- Two of these join a carriage's front plate to a rear bridge and so close a box round a sliding mast. The bridge carries the lift drive.
- Datum: the middle of the part's height, and the plate's rear face. The bridge's face is parallel to it, 163 mm behind.
- Both neighbours have 9 mm holes 52 mm above and below the middle, and a 6 mm hole at the middle, all on one upright line.
- Load: up to 5.0 kN upright on one cheek, 142 mm behind the plate, changing with each start and stop.
- One of the two also carries a cable-chain guide on its side, with screws at mid-height 42 and 136 mm behind the plate. Both should be interchangeable.
- Thickness available: 21 mm, centred on the holes' line. At one cheek the travel drive's plate begins 10.5 mm to one side of that line, and the cable chain runs 13.5 mm to the other, with its 2 mm guide between.
- 120 a year.

The drive's force bends the cheek in its own plane, where a plate is stiff: 5000 x 142 / 49 000 = 14 MPa in a section 15 mm thick and 140 mm high. Stress doesn't set the thickness. The M8 screws enter the end faces, and 15 mm leaves 3.5 mm of steel on each side of the thread.

The 140 mm height holds the screws 104 mm apart, so they resist the tipping with a good lever. A 6 mm spring pin between them takes the changing shear, which clearance holes can't locate.

I cut the blank from S235 plate by laser. A cut edge isn't square enough to set the bridge parallel, so both ends are milled to 163 mm, then drilled and tapped in a jig. Two M5 holes through the side take the chain guide. Every cheek has them, so either fits both places.

The model, in CadQuery:

```python
"""Cheek. The origin is the middle of the part: x runs back, from the plate's face at -81.5 to the bridge's at 81.5, and y runs up."""

import cadquery as cq

TUBE = 180
BEAM_BACK = TUBE / 2
RAIL_25 = dict(wide=23, high=22, waist=16.6, hole=7, head=11, sink=9, top=40, gap=5.5, block=48, long=84, steel=58, holes=(35, 35), m=6, deep=8)  # ISO 12090 size 25
RAIL_20 = dict(wide=20, high=17.5, waist=14.6, hole=6, head=9.5, sink=8.5, top=30, gap=4.6, block=44, long=77.5, steel=50.5, holes=(36, 32), m=5, deep=6)  # ISO 12090 size 20
PAD_T = 12
SPRING_PIN_D = 6  # drilled hole for an ISO 8752 pin, which is up to 6.7 across when free
SPRING_PIN_L = 30  # length
DOWEL_D, DOWEL_IN = SPRING_PIN_D, SPRING_PIN_L / 2
LANE = 3
PLATE_T = 20
PLATE_Y = BEAM_BACK + PAD_T + RAIL_25["top"] - LANE  # its front face
PLATE_BACK = PLATE_Y + PLATE_T
MAST = 100
MAST_Y = PLATE_BACK - LANE + RAIL_20["top"] + PAD_T + MAST / 2
CHEEK_T = 15
CHEEK_H = 140
CHEEK_L = 163
CHEEK_SCREWS = 104
CHAIN_GUIDE_SCREWS = 94
COARSE = {4: 0.7, 5: 0.8, 6: 1, 8: 1.25, 10: 1.5, 12: 1.75, 16: 2, 20: 2.5}
TAP_DRILL = {4: 3.3, 5: 4.2, 6: 5, 8: 6.8, 10: 8.5, 12: 10.2, 16: 14}


def row(count, pitch, middle=0):
    return [middle + (k - (count - 1) / 2) * pitch for k in range(count)]


CHEEK_THREAD = 20
CHEEK_GUIDE_HOLES = [(y, 0) for y in row(2, CHAIN_GUIDE_SCREWS, MAST_Y - PLATE_BACK - CHEEK_L / 2)]


def blind_taps(part, face, points, m, depth):
    return (
        part.faces(face)
        .workplane(origin=(0, 0, 0))
        .pushPoints(points)
        .cboreHole(TAP_DRILL[m], m, depth, depth + 3 * COARSE[m])
    )


def make_cheek():
    cheek = cq.Workplane("XY").box(CHEEK_L, CHEEK_H, CHEEK_T)
    for end in ("<X", ">X"):
        cheek = blind_taps(cheek, end, [(y, 0) for y in row(2, CHEEK_SCREWS)], 8, CHEEK_THREAD)
        cheek = cheek.faces(end).workplane(origin=(0, 0, 0)).hole(DOWEL_D, DOWEL_IN + 2)
    return cheek.faces(">Z").workplane(origin=(0, 0, 0)).pushPoints(CHEEK_GUIDE_HOLES).hole(5)


result = make_cheek()
```
